- A cook tightens and loosens a pressure cooker's lid clamp with this knob, then lifts the lid by it, with wet or greasy bare hands and steam about.
- Datum: the top face of the clamp bar, over which the knob turns without touching.
- It drives a brass nut that stands up through the bar: round, 19.9 mm across, up to 19 mm; then a hexagon, 17 mm across flats, up to its flat end at 31 mm.
- The nut's end has an M5 hole. The screw is M5 × 16 with a 9.5 mm pan head, 3.7 mm high, and may go up to 11 mm into the nut.
- Torque: 4.5 N m in normal use, 10 N m when forced.
- Its top may stand up to 90 mm above the bar.
- Yearly need: 20,000.

Wet hands and 4.5 N m ask for a large, lobed grip that stays cool. The knob is compression moulded in phenolic, 78 mm across. At that size the hand pushes with 4.5 / 0.039 = 115 N round the rim. Eight lobes with flutes 2.5 mm deep give it hold.

The mould parts at the widest line, and the sides taper by 7 degrees both ways from there. A 28.5 mm stem lifts the grip, which leaves 18 mm for fingertips above the bar. Eight pockets, 14 mm deep, core out the thick underside.

The stem's foot runs 1 mm above the bar. Its socket is round at first, then a hexagon with 0.3 mm of play, and bottoms on the nut's end. A 5 mm floor lies between nut and screw head, so the screw goes in the full 11 mm. The head sits almost 2 mm below the knob's top, away from the palm.

CAD program (FreeCAD, mm):

```python
"""Knob, from the foot of its stem (z = 0), which lies 1 mm above the top face of the clamp bar."""

import math
import FreeCAD as App
import Part
from FreeCAD import Vector

DRAFT = 1.5
BAR_Z = 438
BAR_T = 5
SLEEVE_D = 19.9
SLEEVE_L = 46
FLANGE_H = 8
HEX_AF = 17
HEX_L = 12
THRUST_T = 2
KNOB_D, KNOB_H, KNOB_UNDER, KNOB_WIDEST, KNOB_TAPER, KNOB_STEM_D, KNOB_GAP = 78, 40.5, 17, 31.5, 7, 28.5, 1
LOBES, FLUTE_R, FLUTE_DEPTH, LOBE_FILLET, KNOB_CROWN, KNOB_FILLET = 8, 13, 2.5, 2.5, 4.5, 3
KNOB_POCKET_D, KNOB_POCKET_R, KNOB_POCKET_H, SOCKET_PLAY = 14.5, 24, 14, 0.3
KNOB_SCREW_D = 5
KNOB_FLOOR = 5
KNOB_SINK_D = 11


def tan(degrees):
    return math.tan(math.radians(degrees))


def cone(bottom, top, height, z=0):
    return Part.makeCone(bottom, top, height, Vector(0, 0, z))


def arc(centre, radius, start, end):
    """Arc between two unit directions from its centre."""
    middle = (start + end).normalize()
    return Part.Arc(centre + start * radius, centre + middle * radius, centre + end * radius).toShape()


def polar_array(shape, radius, start):
    moved = shape.translated(Vector(radius, 0, 0))
    return [moved.rotated(Vector(0, 0, 0), Vector(0, 0, 1), start + i * 360 / LOBES) for i in range(LOBES)]


def hexagon(across_flats, z):
    radius = across_flats / 2 / math.cos(math.pi / 6)
    points = [Vector(radius * math.cos(i * math.pi / 3), radius * math.sin(i * math.pi / 3), z) for i in range(6)]
    return Part.makePolygon(points + points[:1])


SLEEVE_Z = BAR_Z - BAR_T - THRUST_T - FLANGE_H
KNOB_Z = BAR_Z + KNOB_GAP
SOCKET_H = SLEEVE_Z + SLEEVE_L - KNOB_Z


def on_flute_rim(edge):
    """True for the edges where a flute meets the outside, not for the flute's own waist."""
    mid = edge.valueAt(edge.getParameterByLength(edge.Length / 2))
    angle = math.degrees(math.atan2(mid.y, mid.x)) % (360 / LOBES)
    return abs(angle - 180 / LOBES) < 90 / LOBES and abs(mid.z - KNOB_WIDEST) > 0.01


def knob_section():
    """Half section of the knob's head in the XZ plane, with both rims rounded."""
    edge, rim = KNOB_D / 2, KNOB_H - KNOB_CROWN
    sin, cos = math.sin(math.radians(KNOB_TAPER)), math.cos(math.radians(KNOB_TAPER))
    up, down = Vector(0, 0, 1), Vector(0, 0, -1)
    upper, lower = Vector(cos, 0, sin), Vector(cos, 0, -sin)  # normals of the two tapered sides

    # the crown leaves the flat top tangentially and meets the upper side at the height of the rim
    crown_run = edge - (rim - KNOB_WIDEST) * tan(KNOB_TAPER) - KNOB_SINK_D
    crown_r = (crown_run**2 + KNOB_CROWN**2) / (2 * KNOB_CROWN)
    crown_centre = Vector(KNOB_SINK_D, 0, KNOB_H - crown_r)

    # centres of the roundings: low between side and underside, high between side and crown
    low_z = KNOB_UNDER + KNOB_FILLET
    low = Vector(edge - (KNOB_WIDEST - low_z) * tan(KNOB_TAPER) - KNOB_FILLET / cos, 0, low_z)
    inset = Vector(edge - KNOB_FILLET / cos, 0, KNOB_WIDEST)
    along = Vector(-sin, 0, cos)
    offset = inset - crown_centre
    b = offset.dot(along)
    high = inset + along * (math.sqrt(b**2 - offset.dot(offset) + (crown_r - KNOB_FILLET) ** 2) - b)
    crown_end = (high - crown_centre).normalize()

    top, bottom = Vector(0, 0, KNOB_H), Vector(0, 0, KNOB_UNDER)
    widest = Vector(edge, 0, KNOB_WIDEST)
    outline = Part.Wire(
        [
            Part.makeLine(top, Vector(KNOB_SINK_D, 0, KNOB_H)),
            arc(crown_centre, crown_r, up, crown_end),
            arc(high, KNOB_FILLET, crown_end, upper),
            Part.makeLine(high + upper * KNOB_FILLET, widest),
            Part.makeLine(widest, low + lower * KNOB_FILLET),
            arc(low, KNOB_FILLET, lower, down),
            Part.makeLine(low + down * KNOB_FILLET, bottom),
            Part.makeLine(bottom, top),
        ]
    )
    return Part.Face(outline)


def knob_outside():
    edge, stem = KNOB_D / 2, KNOB_STEM_D / 2
    flute_end = FLUTE_R + KNOB_WIDEST * tan(KNOB_TAPER)
    flute = cone(flute_end, FLUTE_R, KNOB_WIDEST).fuse(cone(FLUTE_R, flute_end, KNOB_WIDEST, KNOB_WIDEST))
    flutes = polar_array(flute, edge - FLUTE_DEPTH + FLUTE_R, 180 / LOBES)
    pocket = cone(
        KNOB_POCKET_D / 2, KNOB_POCKET_D / 2 - KNOB_POCKET_H * tan(2 * DRAFT), KNOB_POCKET_H, KNOB_UNDER
    )
    pockets = polar_array(pocket, KNOB_POCKET_R, 0)
    head = knob_section().revolve(Vector(0, 0, 0), Vector(0, 0, 1), 360).cut(flutes)
    head = head.makeFillet(LOBE_FILLET, [e for e in head.Edges if on_flute_rim(e)])
    return head.fuse(cone(stem, stem + KNOB_UNDER * tan(2 * DRAFT), KNOB_UNDER)).cut(pockets)


hex_z, floor = SOCKET_H - HEX_L + 0.5, SOCKET_H + KNOB_FLOOR
hex_top = HEX_AF + SOCKET_PLAY
hex_bottom = hex_top + 2 * (SOCKET_H - hex_z) * tan(0.6)
hex_socket = Part.makeLoft([hexagon(hex_bottom, hex_z), hexagon(hex_top, SOCKET_H)], True)
screw_hole = Part.makeCylinder(KNOB_SCREW_D / 2 + 0.25, KNOB_H)

result = (
    knob_outside()
    .cut(cone(SLEEVE_D / 2 + SOCKET_PLAY + hex_z * tan(1), SLEEVE_D / 2 + SOCKET_PLAY, hex_z))
    .cut(hex_socket)
    .cut(cone(KNOB_SINK_D / 2, KNOB_SINK_D / 2 + 10 * tan(DRAFT), 10, floor))
    .cut(screw_hole)
    .removeSplitter()
)
Part.show(result)
```
